Design the motor shaft inside a robot's wrist. It turns at up to 4,300 rpm and passes at most 0.5 N m, in both directions. Positions along it, from the wrist's middle, forward positive:

- gear cam at 29 to 36, bore 6 with a flat 2.5 from the axis, bonded on
- lip seal for Ø8 at 24 to 28, with grease in front
- ball bearings 8x16x5 at 18 to 23 and −38.5 to −33.5
- motor rotor, bore 9.64, at −31 to −18, bonded on
- brake hub, bore about 7, at −49 to −39, with a flat 3 from the axis at −49 to −41.5 only, bonded on
- encoder magnet, round bore about 7, at −57 to −52.5, bonded on

The front bearing and the rotor go on from opposite ends. The room between them is Ø17. We build 120 a year.

Strength hardly matters: 0.5 N m in a Ø6 end is about 12 MPa. Wear and fit do. The seal lip rubs at 4,300 rpm, so I turn the shaft from 42CrMo4, harden it and grind the seats.

Diameters fall from the middle to both ends, so each part slides on from its own side. A Ø10.4 collar between 18 and −18 stops the front bearing on one face and the rotor on the other, well inside the Ø17 room.

The bearing seats are Ø8.005, a light press for such small rings. The front one ends at 23.5, and from there to 29 the shaft is ground down to Ø7.95 as the seal's track. At the seat's size, the front bearing would have to be pressed over all 5.5 mm of the track, at least 0.005 tight, and could score it lengthwise, which lets grease past the lip. At Ø7.95 the bearing passes it freely, and a seal for Ø8 still runs on that. The rotor's seat is Ø9.6, which leaves 0.04 for the adhesive.

One flat at each end turns the gear cam and the brake hub. Flats suit these thin ends better than keyways, which would cut deeper.

CAD program (OpenSCAD, mm):

```openscad
// J6 shaft.

$fn = 96;

PLAY = 0.04;
SNUG = 0.005;
WRIST_FRONT = 36;
J6_STATOR = -18;
J6_SHIELD = -35;

J6_CAM_BORE = [6, 2.5];  // diameter, flat from the axis

J6_BRAKE = J6_SHIELD - 5;
J6_TAIL = -57;
J6_CAM = [WRIST_FRONT - 7, WRIST_FRONT];

// The corners of one seat's half section, from the top down, with its chamfers.
function seat(d, z0, z1, top = 0, bottom = 0) = [
    if (top > 0) [d / 2 - top, z1],
    [d / 2, z1 - top],
    [d / 2, z0 + bottom],
    if (bottom > 0) [d / 2 - bottom, z0]
];

// Metal milled away beyond a flat at x, between two heights.
module flat(x, z0, z1) {
    translate([x, -7, z0])
        cube([1, 14, z1 - z0]);
}

// ground: diameter, from, to; the seal's track, the second, lies under the
// bearing's size, so that the front bearing passes it freely
module turned() {
    rotate_extrude()
        polygon([
            [0, J6_CAM[1]],
            each seat(J6_CAM_BORE[0] - PLAY / 2 * 2 + PLAY / 2, J6_CAM[0], J6_CAM[1], top = 0.4),
            each seat(7.95, 23.5, J6_CAM[0], top = 0.4),
            each seat(8 + SNUG, 18, 23.5, top = 0.02),
            each seat(10.4, J6_STATOR, 18, top = 0.2),
            each seat(9.6, J6_SHIELD + 1.5, J6_STATOR, bottom = 0.2),
            each seat(8 + SNUG, J6_BRAKE + 1, J6_SHIELD + 1.5, bottom = 0.2),
            each seat(7, J6_TAIL, J6_BRAKE + 1, bottom = 0.4),
            [0, J6_TAIL]
        ]);
}

difference() {
    turned();

    // brake flat
    flat(3, J6_TAIL - 6, J6_TAIL + 16);

    // cam flat
    flat(J6_CAM_BORE[1], J6_CAM[0], J6_CAM[0] + 10);
}
```
